A robot charges by driving against a dock, whose sprung contacts press and rub on two metal bars. Please design the bar; we use 400 a year.

It lies in a recess in an insulating block: 124.4 × 20.4 mm, corner radius 3.7, 3 mm deep. From the recess's middle, the block has M4 threads at ±48 lengthwise and a 4.5 mm through hole at 0. A brass M4 screw in that middle hole takes the current out at the back. The dock's contact must touch the bar before it can touch the block, and must slide over it without catching. Current is 20 A at 48 V, for up to an hour and a half. Dusty air.

The bar needs low contact resistance more than strength. I use copper with a silvered surface, since silver goes on conducting when it tarnishes.

It measures 124 × 20 with 3.5 mm corners, which drops into the recess with 0.2 mm all round. At 4 mm thick it stands 1 mm proud of the block, so the dock meets copper first. The section of 80 mm² carries 20 A at 0.25 A/mm², and the bar itself hardly warms.

Nothing may stand up in the contact's path, so all three M4 screws have countersunk heads that end level with the face. The countersink is about 2.2 deep and leaves some 1.8 mm of copper below it. The outer two screws hold the bar, and the middle one also clamps the terminal.

Square upper edges would leave a sharp step of 1 mm above the block, on which a contact that slides in from beside the bar can catch. They are therefore rounded to a radius of 1 mm all round, so that the curve begins level with the block.

The outline and holes are laser-cut, then countersunk, and the bar is silvered after its edges are rounded.

The model, in FreeCAD:

```python
"""Contact bar."""

import FreeCAD as App
import Part
from FreeCAD import Vector

BAR_L = 124
BAR_W = 20
BAR_T = 4
BAR_EDGE_R = 1  # as much as the bar stands proud of the block
BAR_SCREW_Y = 48
CLEAR = {3: 3.4, 4: 4.5, 5: 5.5, 6: 6.6, 8: 9, 10: 11}


def countersunk(shape, places, screw):
    """For ISO 10642 heads."""
    head_r = 1.12 * screw
    for p in places:
        hole = Part.makeCylinder(CLEAR[screw] / 2, BAR_T + 2, p - Vector(0, 0, BAR_T + 1))
        # 90 degree cone, so as deep as its radius
        sink = Part.makeCone(0, head_r, head_r, p - Vector(0, 0, head_r))
        shape = shape.cut(hole).cut(sink)
    return shape


def top(z, points):
    return [Vector(x, y, z) for x, y in points]


def make_contact_bar():
    bar = Part.makeBox(BAR_L, BAR_W, BAR_T, Vector(-BAR_L / 2, -BAR_W / 2, 0))
    bar = bar.makeFillet(3.5, [e for e in bar.Edges if abs(e.CenterOfMass.z - BAR_T / 2) < 0.01])
    top_edges = [e for e in bar.Edges if abs(e.CenterOfMass.z - BAR_T) < 0.01]
    bar = bar.makeFillet(BAR_EDGE_R, top_edges)  # lets the dock's contact slide on from any side
    return countersunk(bar, top(BAR_T, [(k * BAR_SCREW_Y, 0) for k in (-1, 0, 1)]), 4)


result = make_contact_bar()
Part.show(result)
```
